- Front half of a hand-held pipette's handle, 127.5 mm long. From the nose's centre, x runs up the handle, y toward the ejector, z forward from the joint.
- Back half: 2.2 mm screws at x/y 3.6/−8.6, 24.4/7.8, 24.9/−8.5, 121.7/6.3, 121.7/−11.3.
- Swivel tube: 12 mm journal at x 0, 10 mm at x 25; friction ring at x 21; 1.6 mm clip at x 13.6, loaded 70 N.
- Ejector slider: y 6.3, stroke 6 mm. Plunger wing: 2 mm thick, x 31–53.
- Motor mount: 2 mm plate at x 61, y −15 to 10, thrust 37 N.
- Board face: z 7.8, with the motor's plug on it at 39/−2.5. Window: 27.7×7.5 mm at 102.7/4.7. Six keys: 6.2×3.6 mm, pitch 10.8×5.8, about 102.5/−8.4.
- Start button: 4 mm wide, pivot 72.4/2.4/9.5, pushed at 24° to x.
- Bracket foot: 19.8×7.6 mm from x 70.4. Cap: 16 mm square, y −2.5.
- Ethanol wipes; 5,000 yearly.

The slider, motor mount, bracket and cap all have to be caught between two halves. With the joint on the swivel's axis, each half carries half-round bearings and ribs that are open toward the joint, so they leave the mould in the same direction as the shell.

I mould it in PC-ABS, which is tough enough for a hand tool, with 1.6 mm walls. How the screw bosses stand ethanol is to be tested.

The start button is pushed at 24° to the handle, so a wedge 6.4 mm wide rises 8.5 mm above the face. Its end wall leans about 34° from the pull. The mould's halves can therefore meet in the button's window, and no slide is needed. The button's pivot lies in two half-round saddles, open to the back.

The key openings leave 0.25 mm round each key. Two screw bosses reach 0.8 mm past the joint into the back half and locate it.

CAD program (CadQuery, mm):

```python
"""Handle front. Here the nose's end is at x = 96, not 0; y and z are the brief's."""

from math import cos, radians, sin, tan
import cadquery as cq

DRAFT, SHUT_OFF = 0.6, 2.2  # the second where the mould's halves meet in an opening
STROKE = 14.5
BLOW_OUT = 2.5
CORD = 1
BAR_X = 29.5
BAR_H = 9.5
ROD_L = 66
ROD_X = BAR_X + BAR_H
BOSS_D = 4.6
PILOT_D = 1.75
REGISTER = 0.8
TUBE_STEP = 115.1
TUBE_TOP = 123
TUBE_R = 6
TUBE_WAIST_R = 5
CATCH_X, CATCH_T, CATCH_Z, FRICTION_X = 109.6, 1.6, 6.6, 117.1
NOSE_X, FLARE_X, BODY_X, CORNER_X, TOP_X = 96, 114, 123, 220, 223.5
LEVER_Y, BELLY_Y, FLAT_Y, FACE_Z, EDGE_Z, NOSE_Z, WALL = 12, -17, 6, 12.5, 10.6, 6.5, 1.6
MID_Y = (LEVER_Y + BELLY_Y) / 2
HANDLE_SCREWS = [(120.9, -8.5), (217.7, 6.3), (120.4, 7.8), (217.7, -11.3), (99.6, -8.6)]  # from behind
DISPLAY, WINDOW_L, WINDOW_W = (198.7, 4.7), 27.7, 7.5
WINDOW_Z = 10.2
WINDOW_T = 1
KEYPAD = (198.5, -8.4)
KEY_L = 6.2
KEY_W = 3.6
KEYS = [(KEYPAD[0] + 10.8 * i, KEYPAD[1] + 2.9 * j) for j in (1, -1) for i in (-1, 0, 1)]
WEDGE_TOP = (164.3, 2.4, 21)
WEDGE_FOOT = 170
WEDGE_SLOPE = 24
WEDGE_HALF = 3.2
WEDGE = cq.Plane(WEDGE_TOP, xDir=(0, 1, 0), normal=(cos(radians(WEDGE_SLOPE)), 0, sin(radians(WEDGE_SLOPE))))
START_PIVOT = (168.4, 9.5)
TRUNNION_D = 2
CAP_W = 16
LINK_Z = 3
BRACKET_Z = 3.8
SLIDER_STOP = 111.4
SLIDER_Y = 6.3
SLOT_END = 115.5
BRACKET_FOOT = (166.4, 186.2)
MOUNT_X = 157
MOUNT_T = 2
MOUNT_Z = 8.6
PLUNGER_X = ROD_X + ROD_L
PLUNGER_L = 29.5
WING_L = 5
PLUNGER_TOP = PLUNGER_X + PLUNGER_L
MOTOR_PLUG = (135, -2.5)


def ring(start, end, d):
    return cq.Workplane("YZ", origin=(start, 0, 0)).circle(d / 2).extrude(end - start)


def pad(centre, length, width, z0, z1, r=0, draft=DRAFT):
    """A rectangle that has its size at z0 and widens toward z1."""
    grow = abs(z1 - z0) * tan(radians(draft))
    sections = []
    for z, g in ((z0, 0), (z1, grow)):
        s = cq.Sketch().rect(length + 2 * g, width + 2 * g)
        if r:
            s = s.vertices().fillet(r + g)
        sections.append(s.moved(cq.Location((*centre, z))))
    return cq.Workplane("XY").placeSketch(*sections).loft(ruled=True)


def rib(x0, x1, y0, y1, z0=0, z1=FACE_Z):
    return pad(((x0 + x1) / 2, (y0 + y1) / 2), abs(x1 - x0), abs(y1 - y0), z0, z1)


def post(centre, d, z0, z1):
    """A boss or cored hole that has its size at z0 and widens toward z1."""
    wide = d / 2 + abs(z1 - z0) * tan(radians(DRAFT))
    (low_z, low_r), (high_z, high_r) = sorted([(z0, d / 2), (z1, wide)])
    return cq.Workplane(obj=cq.Solid.makeCone(low_r, high_r, high_z - low_z, cq.Vector(*centre, low_z), cq.Vector(0, 0, 1)))


def screwed(shell, places, depths):
    """Screw holes of a half shell. The first two bosses of the front register in the back."""
    for at in places[:2]:
        shell = shell.union(post(at, BOSS_D - 0.05, -REGISTER, 0.5))
    for at, depth in zip(places, depths):
        shell = shell.cut(post(at, PILOT_D - 0.05, depth, -1))
    return shell


def handle_form(inset):
    """Half of the eight-sided nose and the wider body; with an inset, the room inside."""
    top, flat, lever, belly, slant = FACE_Z - inset, FLAT_Y - inset / 3, LEVER_Y - inset, BELLY_Y + inset, inset / 2
    draft = 1 if inset else SHUT_OFF
    lean = tan(radians(draft))
    edge = EDGE_Z - inset * 0.8
    section = [(belly, 0), (lever, 0), (lever - edge * lean, edge), (flat, top), (-flat, top), (belly + edge * lean, edge)]
    profile = cq.Sketch().polygon([*section, section[0]]).vertices(">>Y[1]").fillet(1.4 - slant)
    body = cq.Workplane("YZ", origin=(NOSE_X, 0, 0)).placeSketch(profile).extrude(TOP_X)
    plan = [(FLARE_X + inset - 2, -3.5), (BODY_X + slant + 0.8, belly - 1), (CORNER_X - slant - 0.6, belly - 1), (TOP_X - inset, MID_Y - 8.7),
            (TOP_X - inset, MID_Y + 8.7), (CORNER_X - slant - 0.6, lever + 1), (BODY_X + slant + 0.8, lever + 1), (FLARE_X + inset - 2, 4.5 - inset)]
    body = body.intersect(cq.Workplane("XY").polyline(plan).close().extrude(FACE_Z + 1, taper=draft))
    edge = NOSE_Z - inset * 0.4
    nose = [(lever, 0), (lever - edge * lean, edge), (flat, top), (-flat, top), (edge * lean - lever, edge), (-lever, 0)]
    body = body.union(cq.Workplane("YZ", origin=(NOSE_X - 1, 0, 0)).polyline(nose).close().extrude(BODY_X - NOSE_X + 4))
    end = cq.Plane((NOSE_X + inset, 0, 0), xDir=(0, 1, 0), normal=(1, 0, -tan(radians(DRAFT))))
    return body.cut(cq.Workplane(end).rect(100, 100).extrude(-10))


def wedge_bar(inset, depth, start, end):
    """The start wedge's section, run along its slope."""
    half = WEDGE_HALF - inset
    section = [(half, -inset), (-half, -inset), (-half - depth / 40, -inset - depth), (half + depth / 40, -inset - depth)]
    profile = cq.Sketch().polygon([*section, section[0]]).vertices(">Y").fillet(1.7 - inset)
    return cq.Workplane(WEDGE).workplane(offset=start).placeSketch(profile).extrude(end - start)


def wedge_end(z, inset=0):
    """A point of the wedge's leaning end face, outside or inside."""
    return WEDGE_FOOT - 1.6 * inset + (WEDGE_TOP[0] - WEDGE_FOOT) * (z - FACE_Z) / (WEDGE_TOP[2] - FACE_Z), z


def wedge(inset):
    low = FACE_Z - 0.5 - 2 * inset
    side = [(140 + 8 * inset, low), wedge_end(low, inset), wedge_end(23, inset), (141 + 8 * inset, 23)]
    return wedge_bar(inset, 14, -30, 5).intersect(cq.Workplane("XZ").polyline(side).close().extrude(10, both=True))


def start_window():
    return wedge_bar(1, 5.4, -3, 3)


def trunnion(d, half):
    return cq.Workplane("XZ", origin=(START_PIVOT[0], WEDGE_TOP[1] + half, START_PIVOT[1])).circle(d / 2).extrude(2 * half)


def handle_skin():
    panel = [(170.5, -5), (179.7, -16.4), (218.6, -16.4), (218.6, 11.5), (179.7, 11.5), (170.5, 5.5)]
    return (
        handle_form(0)
        .cut(post((152.5, LEVER_Y + 0.1), 2.2, EDGE_Z - 0.7, FACE_Z))  # dimple
        .union(cq.Workplane("XY", origin=(0, 0, 9)).polyline(panel).close().extrude(FACE_Z - 9, taper=10))
        .cut(pad((KEYPAD[0], KEYPAD[1] - 0.2), 32.2, 11.6, FACE_Z - 0.5, FACE_Z + 1, 0.6, 25))
        .cut(pad(DISPLAY, WINDOW_L + 0.3, WINDOW_W + 0.3, FACE_Z - 0.7, FACE_Z + 1, 0.4, 45))
        .union(wedge(0))
    )


low, high, roof = PLUNGER_TOP - WING_L - BLOW_OUT, PLUNGER_TOP + STROKE, FACE_Z - WALL

# ribs and bosses
room = (
    handle_form(WALL)
    .union(rib(181, 216.4, -15, 10.1, roof, 5))
    .union(pad((MOTOR_PLUG[0] - 2, MOTOR_PLUG[1]), 12, 5.6, roof + 0.4, 5))
    .union(wedge(1))
)
x, z = START_PIVOT
for y in (WEDGE_TOP[1] - 3.15, WEDGE_TOP[1] + 3.15):
    room = room.cut(rib(x - 2.2, x + 2.2, -0.65, 0.65, z).translate((0, y, 0)))  # the start button's saddles
for wall in (rib(NOSE_X, SLIDER_STOP + 1, 4.9, SLIDER_Y - 0.15, 3.9), rib(NOSE_X, SLIDER_STOP + 1, 7.8, 8.9, LINK_Z),  # slider's groove
             rib(CATCH_X - 1.6, CATCH_X - 0.07, -13, 5.5), rib(SLIDER_STOP, SLIDER_STOP + 1.5, -13, 13),  # the head clip's slot
             rib(SLIDER_STOP + 1, SLOT_END - 0.5, -13, -8.4),
             rib(SLOT_END + 0.05, FRICTION_X + 1, -7, 7), rib(FRICTION_X - 0.2, FRICTION_X + 1.6, -13, 13),  # the friction ring's seat
             rib(TUBE_TOP - 2.1, TUBE_TOP - 0.6, BELLY_Y, 13), rib(SLIDER_STOP + 1, TUBE_TOP - 1, -0.55, 0.55, 6.3),  # the swivel's upper bearing
             rib(low - 1, high + 1, 6, 7.2, 1.15), rib(low - 1.6, low, 5.7, 13), rib(high, high + 1.2, 5.7, 13)):  # the plunger's wing
    room = room.cut(wall)
for y0, y1 in ((BELLY_Y, -12), (7, LEVER_Y)):
    for x in (MOUNT_X - 1.4, MOUNT_X + MOUNT_T - 0.1):
        room = room.cut(rib(x, x + 1.3, y0, y1, 6.4))  # the motor mount's slots
room = room.cut(rib(MOUNT_X - 0.5, MOUNT_X + MOUNT_T + 0.5, 7.2, 8.3, 8))
for at in HANDLE_SCREWS:
    room = room.cut(post(at, BOSS_D, 0, FACE_Z))
for (x, y), below, above in ((HANDLE_SCREWS[0], 2.5, 1), (HANDLE_SCREWS[2], 2.5, 2.1), (HANDLE_SCREWS[4], 3, 1.5)):  # these bosses join the wall
    room = room.cut(rib(x - below, x + above, y, 2 * y))

p = handle_skin().cut(room)
for x0, x1, r in ((NOSE_X - 1, NOSE_X + 2, TUBE_R), (NOSE_X + 2, TUBE_STEP, TUBE_R + 0.1), (TUBE_STEP, TUBE_TOP - 2.3, TUBE_WAIST_R + 0.1),
                  (TUBE_TOP - 2.3, TUBE_TOP + 1, TUBE_WAIST_R), (FRICTION_X - 0.65, FRICTION_X + 0.65, TUBE_WAIST_R + 0.78 * CORD)):
    p = p.cut(ring(x0, x1, 2 * r))  # the tube bears at the nose and at its end
p = (
    p.cut(rib(CATCH_X - 0.05, CATCH_X + CATCH_T + 0.15, -13, -9, CATCH_Z + 0.1, -1))
    .cut(rib(CATCH_X + 1, CATCH_X + CATCH_T + 2.5, -13, -9.6, 3, -1))  # for the fingernail
    .cut(rib(NOSE_X - 1, SLOT_END, 3, 13, LINK_Z + 0.2, -1))
    .cut(rib(MOUNT_X - 0.2, MOUNT_X + MOUNT_T, -15.15, 10.15, MOUNT_Z + 0.1, 5))
    .cut(rib(BRACKET_FOOT[0] - 0.05, BRACKET_FOOT[1] + 0.05, 9, 13, BRACKET_Z + 0.05, -1))
    .cut(pad((0, MID_Y), CAP_W + 0.2, CAP_W + 0.2, TOP_X - WALL - 0.4, TOP_X + 1, 2.5, 0).rotate((0, 0, 0), (0, 1, 0), 90))
    .cut(rib(TOP_X - WALL - 0.4, TOP_X + 1, MID_Y - CAP_W / 2 - 0.11, MID_Y + CAP_W / 2 + 0.11, 6, -1))
)
for at in KEYS:
    p = p.cut(pad(at, KEY_L + 0.5, KEY_W + 0.5, FACE_Z, roof - 1, 0.8))
p = (
    p.cut(pad(DISPLAY, WINDOW_L, WINDOW_W, FACE_Z, roof - 1, 0.3))
    .cut(pad(DISPLAY, WINDOW_L + 3.3, WINDOW_W + 2.9, WINDOW_Z + WINDOW_T, WINDOW_Z, 0.5))
    .cut(start_window())
    .cut(trunnion(TRUNNION_D + 0.1, 4))
)

result = screwed(p, HANDLE_SCREWS, [9.5] * 4 + [7])
```
